Design the hand rod of a gear lever for a walk-beside machine. It is welded to the top edge of a steel rocker, 10 × 22 mm, 38 mm above the rocker's pivot, which is our datum. The rocker's finger, 85 mm below the pivot, moves a shift rail 18 mm each way from neutral, so the lever leans 12° to either side.

The rail can need 300 N, and the hand should need no more than 120 N for that. An impatient user may pull with 200 N. The knob is a 45 mm ball with an M12 thread, centred on the rod's end. A rubber boot made for a 12 mm rod seals below the cover. The cover's top lies 126 mm above the pivot; its slot for the lever is 48 mm wide and reaches at least 48 mm to either side of the pivot. A gloved hand wants 90 mm between the cover and the knob at full lean. One per machine, 300 machines a year, used outdoors.

Boot and knob both call for 12 mm, so the open questions are length and steel. A 222 mm rod puts the knob's centre 260 mm above the pivot. The 300 N at the rail then takes 98 N at the hand, and at full lean the ball still clears the cover by about 105 mm.

A 200 N pull bends the rod's foot with 44 N m, which is 262 MPa in a 12 mm round. S235 would take a permanent bend. Normalised C45 yields at about 340 MPa, so I use that and accept that the weld needs preheating. The weld is the place to test, as it carries the same moment.

Nothing stands in the way, so the rod is straight: bright round bar sawn to length. Its diameter is already right for cutting the knob's thread.

The part in build123d (millimetres):

```python
"""High lever. The origin is the middle of the rod's foot, 38 above the rocker's pivot; z runs up the rod."""

from build123d import *

LEVER_D = 12
LEVER_BEND = 24
HIGH_ROD = [(0, 0, 0), (0, 0, 222)]


def discs(diameter, centres=((0, 0),), plane=Plane.XY, bore=0):
    with BuildSketch() as sketch:
        with Locations(*centres):
            Circle(diameter / 2)
            if bore:
                Circle(bore / 2, mode=Mode.SUBTRACT)
    return sketch.sketch.moved(plane.location)


line = HIGH_ROD
diameter = LEVER_D
radius = LEVER_BEND
bore = 0

with BuildPart() as rod:
    with BuildLine() as path:
        if len(line) > 2:
            FilletPolyline(*line, radius=radius)
        else:
            Line(*line)
    sweep(discs(diameter, plane=Plane(line[0], z_dir=Vector(line[1]) - Vector(line[0])), bore=bore), path.line)

result = rod.part
```
